This is the shaft end through which a handwheel turns the lower roller of a laminator. Distances run outward from the outer face of the roller's end disc.

- End disc: 12 mm thick, 28.1 mm bore, weldable steel.
- Side plate: 36 mm hole, from 7 to 15 mm.
- Bearing 6205 (25 mm bore, 15 mm wide): inner ring from 25 to 40 mm, held both ways; it is fitted from outside.
- Cover: 28 mm hole at 65 mm.
- Handwheel hub: 20 mm bore, 32 mm long, starting at 72 mm, with a keyway for a 6 x 6 key; it is held endwise and comes off for service.
- Loads: 12 N·m of torque, 3.3 kN at the bearing, and 200 N across the handwheel's grip at 207 mm.
- The bearing must run true to the finished roller after welding.
- 1,200 a year.

Since the bearing goes on from outside, every diameter steps down outward: 32 mm shoulder, 25.01 mm bearing seat, 23 mm neck, 19.98 mm wheel seat. The shaft is turned from S355, which welds well. Its 28 mm spigot is 16 mm long and stands 4 mm through the disc.

Welding pulls things out of line, so the seats are ground afterwards between centres. Hence the 60 degree centre in the end and the undercuts at both shoulders, where the wheel can run out.

A circlip groove at 40 mm holds the bearing against its shoulder. The wheel seat is 30 mm long, 2 mm less than the hub, so an end screw and washer clamp the hub and not the shaft. The M8 thread for that screw lies inside the centre. A 22 mm keyway, 3.5 mm deep, carries the torque.

The grip's pull gives 200 × 128 / 630 mm³ ≈ 41 MPa across the keyway, the weakest section.

The model, in CadQuery:

```python
"""Drive journal."""

import cadquery as cq

core_l = 1686
disc_rim = 5
spigot_d, spigot_l, shoulder_d, journal_l = 28, 16, 32, 48
drive_centre_d = 10  # 60 degree centre, on which the welded core's seats are ground
undercut = 0.5  # under each ground diameter, at its shoulder
bearing_bore = 25
bearing_w = 15
bearing_seat_d = 25.01
groove_d, groove_w, tip_d = 23.9, 1.3, 24.9  # for a DIN 471 circlip
neck_d, neck_l, wheel_seat_d, wheel_seat_l = 23, 72, 19.98, 30  # drive end
key_w, key_l, key_sink = 6, 22, 3.5  # DIN 6885 key
plate_x = 855
plate_t = 8
guide_t = 35
bearing_out = guide_t / 2  # from the side plate's outer face to the middle of the bearing
screw_x = plate_x + plate_t + bearing_out
bearing_x = screw_x - bearing_w / 2
disc_x = core_l / 2 + disc_rim
shoulder_l = bearing_x - disc_x
groove_z = shoulder_l + bearing_w
hub_bore = 20
tap_drill = {5: 4.2, 6: 5, 8: 6.8, 10: 8.5, 12: 10.2}
tap_depth, drill_depth = 18, 23  # blind M8 holes

journal = (
    cq.Workplane("XY", origin=(0, 0, -spigot_l))
    .circle(spigot_d / 2).extrude(spigot_l)
    .faces(">Z").workplane().circle(shoulder_d / 2).extrude(shoulder_l)
    .faces(">Z").workplane().circle((bearing_bore - undercut) / 2).extrude(groove_w)
    .faces(">Z").workplane().circle(bearing_seat_d / 2).extrude(bearing_w - groove_w)
    .faces(">Z").workplane().circle(groove_d / 2).extrude(groove_w)
    .faces(">Z").workplane().circle(tip_d / 2).extrude(journal_l - groove_z - groove_w)
    .faces(">Z").edges().chamfer(0.5)
)

journal = (
    journal
    .faces(">Z").workplane().circle(neck_d / 2).extrude(neck_l - journal_l)
    .faces(">Z").workplane().circle((hub_bore - undercut) / 2).extrude(groove_w)
    .faces(">Z").workplane().circle(wheel_seat_d / 2).extrude(wheel_seat_l - groove_w)
    .faces(">Z").edges().chamfer(0.5)
)

keyway = (
    cq.Workplane("YZ", origin=(hub_bore / 2 - key_sink, 0, neck_l + wheel_seat_l / 2))
    .slot2D(key_l, key_w, 90)
    .extrude(key_w)
)

result = (
    journal.cut(keyway)
    .faces(">Z").workplane().cskHole(8, drive_centre_d, 60, depth=tap_depth)
    .faces(">Z").workplane().hole(tap_drill[8], drill_depth)
)
```
